A 1.8 kg quadcopter lands on four of these, one below each arm, at 1 m/s. Each foot then takes 70 N upward and should spring about 7 mm; dragged through grass, it takes 10 N sideways. Distances run outward from the craft's centre line and up from the floor. The leg hangs from a plate 1.6 mm thick whose underside is at 146 mm and whose edge is about 70.5 mm out. Above the plate are two M2.5 threads, 64.6 mm out and 10 mm to either side, whose screws each pull 700 N. The plate has a 2.2 mm locating hole at 60 mm. Beyond its edge, a 4 mm wide foot of the arm offers a bearing face at 147.6 mm height, from 73 to 77 mm out. Neighbours leave 30 mm of width at the head. The foot must reach at least 140 mm out. It should be cheap to replace; 80,000 a year.

The leg must spring and be the cheap part that breaks, so it is moulded in ABS; a glass-filled grade would be stiffer and hit the frame harder. It lies on its side in the mould, parted through the web, with one slide for the top of the head.

The blade is a bowed I-section 9.5 mm wide with a 4.4 mm web and three long pockets a side. Near the head, where bending is greatest, two windows leave chords that thicken from 2.1 mm at the faces to 3.9 mm in the middle. Two ears 4 mm thick have 4 mm holes for steel bushes, because 700 N under a screw head would crush ABS.

The shoulder steps up past the plate's edge to the arm's bearing face. With the toe at 157 mm, the screws then see 70 × 80/12.4 = 450 N of their 1,400 N. Sideways strength has almost no reserve: I expect yield at about 11 N, to be tested.

The model, in build123d:

```python
"""Leg. An I-section bow in black ABS, moulded on its side."""

import math
from build123d import *

PLATE_T = 1.6
LEG_H = 146
LOWER_TOP_Z = LEG_H + PLATE_T
DRAFT, SLIGHT_DRAFT = 1, 0.6
BUSH_D = 4
LEAD_IN = 0.3
POST_SCREWS = ((64.6, 10), (64.6, -10))
PIP_D = 2
PIP_H = 1.2
LEG_PIP = (60, 0)
LEG_W, LEG_WEB, LEG_FLANGE, LEG_CHORD, LEG_EDGE_R = 9.5, 4.4, 1.8, 2.1, 0.4
LEG_CROWN, LEG_LAND = 1.8, 2.4  # inside the windows, the chords thicken toward a land in the middle, to bear 70 N on the foot
LEG_WINDOW_R, LEG_BEND_R = 3.3, 12  # a window's corners, and the bend of its lower chord
LEG_SHOULDER, LEG_KNEE, LEG_KNEE_R = (75.5, LEG_H), (117.5, 118.3), 14
STEP_X, STEP_END, STEP_FOOT = 70.8, 77, (80, 142)  # past the lower plate's edge, the shoulder steps up to the arm's bearing face
LEG_OUTER = ((141, 71), (153.3, 0))  # arc from the knee
LEG_INNER = ((145, 0), (138.5, 51.8), (121, 93.3), (70, 130.2))  # two tangent arcs from the heel
LEG_THROAT, LEG_THROAT_R = (59.5, 142.5), 8
TOE_X, TOE_T, INSTEP = 157, 2.5, (151, 6)
LEG_WINDOWS = (((66, 142.3), (79, 124), (83.5, 121), (93.5, 142.3)), ((98, 134), (91.5, 120), (107, 108.5), (116.5, 122.5)))
LEG_RIBS = (((108, 107), (118, 121)), ((120, 81), (142, 89)), ((134, 45), (154, 47.5)), ((140, 2), (156, 2)))
LEG_DIMPLES, LEG_DIMPLE_R = (((90.4, 126.4), 62), ((92.3, 130.1), 242)), 2  # two triangles: centre, the way they point
NOTCH_AT, NOTCH, NOTCH_LEAN = (94.4, 133.7), (2, 2.6), -33
HEAD_T, HEAD_HALF, HEAD_FROM, HEAD_TO, HEAD_END_W, HEAD_COVE = 4, 14.5, 57.5, 72, 9, 1.8
HEAD_HOLLOWS, HOLLOW_W = ((63.3, 68.7, 140.5), (65, 73, 143.5)), 4  # from x, to x, floor


def both_sides(half):
    """The corners of a shape that is symmetric about x, counter-clockwise, from those of one side in rising x."""
    return [(x, -y) for x, y in half] + [(x, y) for x, y in reversed(half)]


def sharp_corners(sketch):
    """The vertices at which the outline of a sketch in the making turns suddenly."""
    def ways(vertex):
        return [e % end for e in sketch.edges() for end in (0, 1) if (e @ end - Vector(vertex)).length < 1e-4]

    return [v for v in sketch.vertices() if abs(Vector.dot(*ways(v))) < 0.99]


def drafted(sketch, plane, depth, angle=DRAFT):
    """The sketch laid on the plane and drawn out to one side with draft. A negative angle widens it."""
    solids, pull = [], plane if depth > 0 else plane.reverse()
    for face in sketch.faces():
        prism = Solid.extrude(plane * face, plane.z_dir * depth)
        walls = [f for f in prism.faces() if abs(f.normal_at().dot(plane.z_dir)) < 0.01]
        solids.append(prism.draft(walls, pull, angle))
    return solids


def parted(sketch, plane, depth, angle=DRAFT):
    """The same to both sides of a parting plane."""
    return drafted(sketch, plane, depth, angle) + drafted(sketch, plane, -depth, angle)


def pip():
    """A locating pip on z = 0, with its lead-in."""
    with BuildPart() as part:
        Cylinder(PIP_D / 2, PIP_H, align=(Align.CENTER, Align.CENTER, Align.MIN))
        chamfer(part.edges().group_by(Axis.Z)[-1], LEAD_IN)
    return part.part


def level(z):
    return Plane.XY.offset(z)


def leg_bow():
    """The side view, without toe and step."""
    with BuildSketch() as profile:
        with BuildLine():
            Polyline(LEG_INNER[3], LEG_THROAT, (LEG_THROAT[0], LEG_H + 1), (LEG_SHOULDER[0] - 1.5, LEG_H + 1), LEG_KNEE)
            ThreePointArc(LEG_KNEE, *LEG_OUTER)
            Line(LEG_OUTER[1], LEG_INNER[0])
            shin = ThreePointArc(*LEG_INNER[:3])
            TangentArc(*LEG_INNER[2:], tangent=shin % 1)
        make_face()
        for corner, radius in ((LEG_KNEE, LEG_KNEE_R), (LEG_INNER[3], LEG_THROAT_R)):
            fillet(profile.vertices().sort_by_distance((*corner, 0))[0], radius)
    return profile.sketch


def leg_profile():
    with BuildSketch() as profile:
        add(leg_bow())
        Polygon((INSTEP[0], 0), (TOE_X, 0), (TOE_X, TOE_T), INSTEP, align=None)
        Polygon((STEP_X - 1, STEP_FOOT[1]), STEP_FOOT, (STEP_END, LOWER_TOP_Z + 1), (STEP_X - 1, LOWER_TOP_Z + 1), align=None)
        for corner, radius in ((INSTEP, 2), ((TOE_X, TOE_T), 1), (STEP_FOOT, 2)):
            fillet(profile.vertices().sort_by_distance((*corner, 0))[0], radius)
    return profile.sketch


def leg_cell(corners, wall, radius):
    """What lies inside a wall along the leg's edges and inside these corners, rounded."""
    with BuildSketch() as cell:
        add(leg_bow())
        offset(amount=-wall, mode=Mode.REPLACE)
        Polygon(*corners, align=None, mode=Mode.INTERSECT)
        for bend in [v for v in sharp_corners(cell) if math.dist((v.X, v.Y), LEG_INNER[3]) < LEG_THROAT_R]:
            fillet(bend, LEG_BEND_R)
        fillet(sharp_corners(cell), radius)
    return cell.sketch


def head_section():
    """The head seen along the leg: two ears, which a cove blends into the blade."""
    lean, blade, ear = math.tan(math.radians(SLIGHT_DRAFT)), LEG_W / 2, LEG_H - HEAD_T
    with BuildSketch() as section:
        with BuildLine():
            cove, tip = [(y, ear + (y - POST_SCREWS[0][1]) * lean) for y in (blade + HEAD_COVE, HEAD_HALF)]
            root = (blade, ear - HEAD_COVE / 2)
            Polyline(cove, tip, (HEAD_HALF, LEG_H), (0, LEG_H), (0, root[1] - HEAD_COVE / 2), root)
            TangentArc(cove, root, tangent=Vector(cove) - Vector(tip))
        make_face()
        mirror(about=Plane.YZ)
    return section.sketch


def plate_seat():
    """The room of the lower plate's edge, between the head's top and the step."""
    with BuildPart() as room:
        with BuildSketch(Plane.XZ):
            Polygon((HEAD_FROM - 3, LEG_H), (STEP_X, LEG_H), (STEP_X + LEAD_IN, LOWER_TOP_Z), (HEAD_FROM - 3, LOWER_TOP_Z), align=None)
        extrude(amount=HEAD_HALF + 3, both=True)
    return room.part


def head_hollow():
    """Cores out the head and the step where the blade meets them."""
    with BuildPart() as room:
        for start, end, floor in HEAD_HOLLOWS:
            with BuildSketch(mode=Mode.PRIVATE) as hollow:
                with Locations(((start + end) / 2, 0)):
                    RectangleRounded(end - start, HOLLOW_W, 1.5)
            add(drafted(hollow.sketch, level(LOWER_TOP_Z), floor - LOWER_TOP_Z))
    return room.part


flank_w = (LEG_W - LEG_LAND) / 2
flare = math.degrees(math.atan(LEG_CROWN / flank_w))
with BuildPart() as leg:
    add(parted(leg_profile(), Plane.XZ, LEG_W / 2))
    sides = leg.faces().filter_by(Plane.XZ)
    fillet(sides.edges(), LEG_EDGE_R)
    split(bisect_by=Plane.XY.offset(LOWER_TOP_Z), keep=Keep.BOTTOM)
    add(plate_seat(), mode=Mode.SUBTRACT)
    with BuildSketch(mode=Mode.PRIVATE) as notch:
        with Locations(NOTCH_AT):
            SlotOverall(*reversed(NOTCH), rotation=NOTCH_LEAN + 90)
    add(parted(notch.sketch, Plane.XZ, LEG_W / 2, -DRAFT), mode=Mode.SUBTRACT)
    for corners in LEG_WINDOWS:
        with BuildSketch(mode=Mode.PRIVATE) as waist:
            add(leg_cell(corners, LEG_CHORD, LEG_WINDOW_R))
            offset(amount=-LEG_CROWN, mode=Mode.REPLACE)
        add(parted(waist.sketch, Plane.XZ, LEG_W / 2, -DRAFT), mode=Mode.SUBTRACT)
        for side in (1, -1):
            add(drafted(waist.sketch, Plane.XZ.offset(side * LEG_LAND / 2), side * flank_w, -flare), mode=Mode.SUBTRACT)
    with BuildSketch(mode=Mode.PRIVATE) as pockets:
        for (a, b), (c, d) in zip(LEG_RIBS, LEG_RIBS[1:]):
            rib = LEG_FLANGE / 2
            add(leg_cell([(a[0], a[1] - rib), (c[0] - 10, c[1] + rib), (c[0], c[1] + rib), (d[0], d[1] + rib), (d[0], b[1] - rib), (b[0], b[1] - rib)], LEG_FLANGE, 1.7))
        with BuildSketch() as dimples:
            for centre, angle in LEG_DIMPLES:
                with Locations(centre):
                    RegularPolygon(LEG_DIMPLE_R, 3, rotation=angle)
            fillet(dimples.vertices(), 0.6)
    for side in (1, -1):
        for pocket in drafted(pockets.sketch, Plane.XZ.offset(side * LEG_WEB / 2), side * LEG_W / 2, -DRAFT):
            floor = pocket.faces().sort_by(lambda f: abs(f.center().Y))[0]
            add(pocket.fillet(LEG_EDGE_R, floor.edges()), mode=Mode.SUBTRACT)
    # The head's flange, which the bushes hold to the lower plate
    with BuildPart() as head:
        with BuildSketch(Plane.XY.offset(LEG_H)) as flange:
            ends = [(POST_SCREWS[0][0] + way * HEAD_END_W / 2, HEAD_HALF) for way in (-1, 1)]
            Polygon(*both_sides([(HEAD_FROM, LEG_WEB / 2), *ends, (HEAD_TO, LEG_WEB / 2)]), align=None)
            fillet([v for v in flange.vertices() if abs(v.Y) > LEG_WEB], 3)
            with Locations(*POST_SCREWS):
                Circle(BUSH_D / 2, mode=Mode.SUBTRACT)
        extrude(amount=-2 * HEAD_T)
        with BuildSketch(Plane.YZ):
            add(head_section())
        extrude(amount=TOE_X, mode=Mode.INTERSECT)
    add(head_hollow(), mode=Mode.SUBTRACT)
    with Locations((*LEG_PIP, LEG_H)):
        add(pip())

result = leg.part
```
